On the operator's console of a cutting machine, a sheet-metal hood leans back 23 degrees on a desk and holds a panel computer. Its rear is open for wiring and needs a removable cover, 120 a year. The hood is 496 mm wide inside. Measured up the hood from its front lower edge, the inside of its top is at 663 mm, and at the rear the desk cuts across at 42 mm. The sides end 100 mm behind the front face, and the computer reaches 50 mm behind it. M4 button screws come in through each side at 110 and 610 mm up, 14 mm in front of the rear edge. Service staff work from behind.

The screws come from the sides, so the cover needs side flanges to receive them. A shallow channel does it: one sheet of 2 mm DC01, laser-cut and bent twice at 2 mm inside radius.

It is 495.5 mm wide, which leaves 0.25 mm at each side, little enough for the screws to draw the hood's sides against it. The flanges are 28 mm deep, so the screw line at 14 mm runs along their middle, and they end 22 mm behind the computer.

Sheet of 2 mm holds fewer than three turns of an M4 thread, too few for a cover that is opened often. The flanges therefore have four 5.5 mm holes for press nuts, which stay in place when the cover is off.

The cover runs from 58 to 662 mm: 1 mm short of the hood's top, and about 16 mm clear of the desk.

The model, in build123d:

```python
"""Hood back.

x runs across the hood, y up it and z out of its front, from the middle of its front lower edge; so the hood's rear lies toward -z, and REAR is here only a name for +x.
"""

import math
from functools import cache
from build123d import *

REAR = Vector(1, 0, 0)
CUT = Mode.SUBTRACT
PRESS_HOLE = 5.5
SKIN, SKIN_R = 2, 2  # covers: thickness and inner bend radius
SEAM = 0.2  # play at each side of an open corner
HOOD = (250, 665, 100)
HOOD_SCREW_YS, HOOD_PLAY = (110, 610), 0.25


def rod(points, way, d, length, mode=Mode.ADD):
    with Locations(*[Plane(tuple(p), z_dir=way).location for p in points]):
        Cylinder(d / 2, length, align=(Align.CENTER, Align.CENTER, Align.MIN), mode=mode)


def drill(points, way, d, depth):
    rod(points, way, d, depth, CUT)


def at_x(x, points):
    return [(x, y, z) for y, z in points]


def at_y(y, points):
    return [(x, y, z) for x, z in points]


def at_z(z, points):
    return [(x, y, z) for x, y in points]


def sides(corners):
    return list(zip(corners, corners[1:] + corners[:1]))


def normal_of(corners):
    return sum((a.cross(b) for a, b in sides(corners)), Vector()).normalized()


def shrunk(corners, gaps):
    """A flat outline with each side moved inward by its gap."""
    normal = normal_of(corners)
    lines = [(a + normal.cross((b - a).normalized()) * gap, (b - a).normalized()) for (a, b), gap in zip(sides(corners), gaps)]
    return [p + u * ((q - p).cross(v).dot(normal) / u.cross(v).dot(normal)) for (p, u), (q, v) in zip(lines[-1:] + lines[:-1], lines)]


def fold(faces, inward, t=SKIN, radius=SKIN_R):
    """Sheet metal behind flat faces, which give its outside with sharp corners; inward is the metal's side of the first.
    Each further face is bent from the earliest one that shares a side with it; other shared sides are open corners."""
    faces = [[Vector(p) for p in face] for face in faces]
    radii = radius if isinstance(radius, list) else [radius] * len(faces)
    if normal_of(faces[0]).dot(inward) > 0:
        faces[0].reverse()

    def shared(i, j):
        return next(((m, n) for m, (a, b) in enumerate(sides(faces[i])) for n, (c, d) in enumerate(sides(faces[j])) if a == d and b == c), None)

    def turn(i, j, m):
        a, b = sides(faces[i])[m]
        ni, nj = normal_of(faces[i]), normal_of(faces[j])
        return math.atan2(ni.cross(nj).dot((b - a).normalized()), ni.dot(nj))

    gaps, bends = [[0] * len(face) for face in faces], []
    for j in range(1, len(faces)):
        if not any(shared(i, j) for i in range(j)):
            faces[j].reverse()
        for rank, i in enumerate(i for i in range(j) if shared(i, j)):
            m, n = shared(i, j)
            angle, r = turn(i, j, m), radii[j - 1]
            slope = math.tan(abs(angle) / 2)
            gaps[i][m] = gaps[j][n] = t * slope + SEAM if rank else (r + t * (angle > 0)) * slope
            if not rank:
                bends.append((i, m, j, n, angle, r))
    flats = [shrunk(face, gap) for face, gap in zip(faces, gaps)]
    solids = [Solid.extrude(Face(Wire.make_polygon(flat)), normal_of(flat) * -t) for flat in flats]
    bent = {(i, m) for i, m, *_ in bends} | {(j, n) for _, _, j, n, *_ in bends}
    for i, m, j, n, angle, r in bends:
        (a, b), (c, d), normal = sides(flats[i])[m], sides(flats[j])[n], normal_of(flats[i])
        way = (b - a).normalized()
        relief = [t * ((f, (k + step) % len(faces[f])) in bent) for f, k in ((i, m), (j, n)) for step in (-1, 1)]
        first = a + way * max(relief[0], (d - a).dot(way) + relief[3])
        last = a + way * min((b - a).length - relief[1], (c - a).dot(way) - relief[2])
        section = Face(Wire.make_polygon([first, last, last - normal * t, first - normal * t]))
        axis = Axis(first - normal * (r + t), way) if angle > 0 else Axis(first + normal * r, -way)
        solids.append(Solid.revolve(section, math.degrees(abs(angle)), axis))
    add(solids)


def strip(axis, line, start, end, inward, t=SKIN, radius=SKIN_R):
    """Sheet bent along a line of corners, from start to end along an axis."""
    put = {"x": at_x, "y": at_y, "z": at_z}[axis]
    fold([put(start, [a, b]) + put(end, [b, a]) for a, b in zip(line, line[1:])], inward, t, radius)


@cache
def make_hood_back():
    half, height, depth = HOOD
    x = half - SKIN - HOOD_PLAY
    with BuildPart() as back:
        strip("y", [(-x, 28 - depth), (-x, -depth), (x, -depth), (x, 28 - depth)], 58, height - SKIN - 1, REAR)
        drill([(s, y, 14 - depth) for s in (-x, x - SKIN) for y in HOOD_SCREW_YS], REAR, PRESS_HOLE, SKIN)
    return back.part


result = make_hood_back()
```
